Each of a rover's four swinging wheel pairs hangs from the frame by one of these; that makes four a year. Take the swing axis as datum. The frame rail above is 15 mm wide, its corners rounded to 1.5 mm, with its underside 23 mm up. It takes M5 screws from above at 19 mm each side of the axis, and has 4.2 mm dowel holes at 11 mm each side.

On the outer face sits a steel pivot sleeve with a 12 mm pilot, 9.5 mm long, and a 20 mm collar. An M8 bolt through everything clamps it, with washer and nut on the inner face. Two hardened pins, 6 x 24 mm, must stand 9 mm out of the outer face at 14 mm each side, level with the axis, to end the swing. The ground can push up with 170 N, 84 mm outward of the rail's middle, in wet and grit.

This piece has to hold the pivot square to the rail, so it is one solid block milled from 6061-T6, 50 x 40 x 15 mm. It is as thick as the rail is wide.

The sleeve's seat is 12 mm and 10 mm deep. That is 0.5 mm more than the pilot, so the collar seats on the face and not the pilot on the bottom. The remaining 5 mm carries the M8 bolt's pull through an 8.5 mm hole. Both stop pins press into holes reamed right through, which gives them 15 mm of grip for 9 mm of overhang. Seat and pin holes are cut in one set-up, so the stops match the pivot.

The ground's push pries over the outer edge of the rail's flat underside, where its rounded corner begins, 6 mm from the screws, with 170 N × 78 mm = 13.3 N m. That is about 1100 N a screw, easy for M5 in threads 12 mm deep. Two pressed 4 mm dowels set the position along the rail.

CAD program (CadQuery, mm):

```python
"""Hanger. The pivot is the z axis, the outer face lies on z = 0 and y points up."""

import math
import cadquery as cq

PITCH = {2: 0.4, 3: 0.5, 4: 0.7, 5: 0.8, 6: 1.0, 8: 1.25}
CLEAR = {2: 2.4, 3: 3.4, 4: 4.5, 5: 5.5, 6: 6.6, 8: 8.5}
LEAD_IN, REAM_STOCK = 0.4, 0.2
PRESS = 0.02  # interference of stop pins and dowels
DOWEL_D = 4
DOWEL_IN = 6
FRAME_TOP = 139
TUBE = 15
FRAME_UNDER = FRAME_TOP - TUBE
WHEEL_D = 116
BOGIE_DROP = 43
AXLE_Z = WHEEL_D / 2
BOGIE_Z = AXLE_Z + BOGIE_DROP
HANGER_W, HANGER_H, HANGER_SCREW_X = 50, 40, 19
HANGER_DOWEL_X = 11
HANGER_DROP = FRAME_UNDER - BOGIE_Z
BOGIE_PIN_D = 12
BOGIE_PILOT_L = 9.5
STOP_PIN_D = 6
STOP_R = 14
SIDES = (-1, 1)


def turned(*profile):
    """A solid of revolution about z through (radius, z) corners."""
    return cq.Workplane("XZ").polyline(profile).close().revolve(360, (0, 0, 0), (0, 1, 0))


def core(d):
    """Tap drill of a metric thread."""
    return round(d - PITCH[d], 2)


def drilled_depth(d, thread):
    """How deep the tap drill goes under a blind thread."""
    return thread + math.ceil(3 * PITCH[d])


def point_of(d):
    """Height of a 118 degree drill point."""
    return d / 2 / math.tan(math.radians(59))


def tapped(d, thread):
    """The room of a blind tapped hole, from the origin down."""
    r, deep = core(d) / 2, drilled_depth(d, thread)
    return turned((0, 0), (d / 2, 0), (d / 2, -thread), (r, -thread), (r, -deep), (0, -deep - point_of(2 * r)))


def seat(d, depth):
    """The room of a reamed or bored seat with its lead-in, from the origin down."""
    return turned((0, 0), (d / 2 + LEAD_IN, 0), (d / 2, -LEAD_IN), (d / 2, -depth), (0, -depth))


def reamed(d, depth, past):
    """The room of a blind reamed hole, whose drill goes that far past the reamer."""
    r, deep = round(d - REAM_STOCK, 1) / 2, depth + past
    return turned((0, 0), (d / 2 + LEAD_IN, 0), (d / 2, -LEAD_IN), (d / 2, -depth), (r, -depth), (r, -deep), (0, -deep - point_of(2 * r)))


def dowel_seat():
    return reamed(DOWEL_D - PRESS, DOWEL_IN, 1)


HANGER_THREAD = 12
HANGER_SEAT = BOGIE_PILOT_L + 0.5

part = (
    cq.Workplane("XY")
    .moveTo(0, HANGER_DROP - HANGER_H / 2)
    .rect(HANGER_W, HANGER_H)
    .moveTo(0, 0)
    .circle(CLEAR[8] / 2)
    .extrude(-TUBE)
    .cut(seat(BOGIE_PIN_D, HANGER_SEAT))
)

# the screws and dowels enter from the top edge
screw = tapped(5, HANGER_THREAD).rotate((0, 0, 0), (1, 0, 0), -90)
dowel = dowel_seat().rotate((0, 0, 0), (1, 0, 0), -90)
for s in SIDES:
    part = (
        part.cut(seat(STOP_PIN_D - PRESS, TUBE).translate((s * STOP_R, 0, 0)))
        .cut(screw.translate((s * HANGER_SCREW_X, HANGER_DROP, -TUBE / 2)))
        .cut(dowel.translate((s * HANGER_DOWEL_X, HANGER_DROP, -TUBE / 2)))
    )

result = part
```
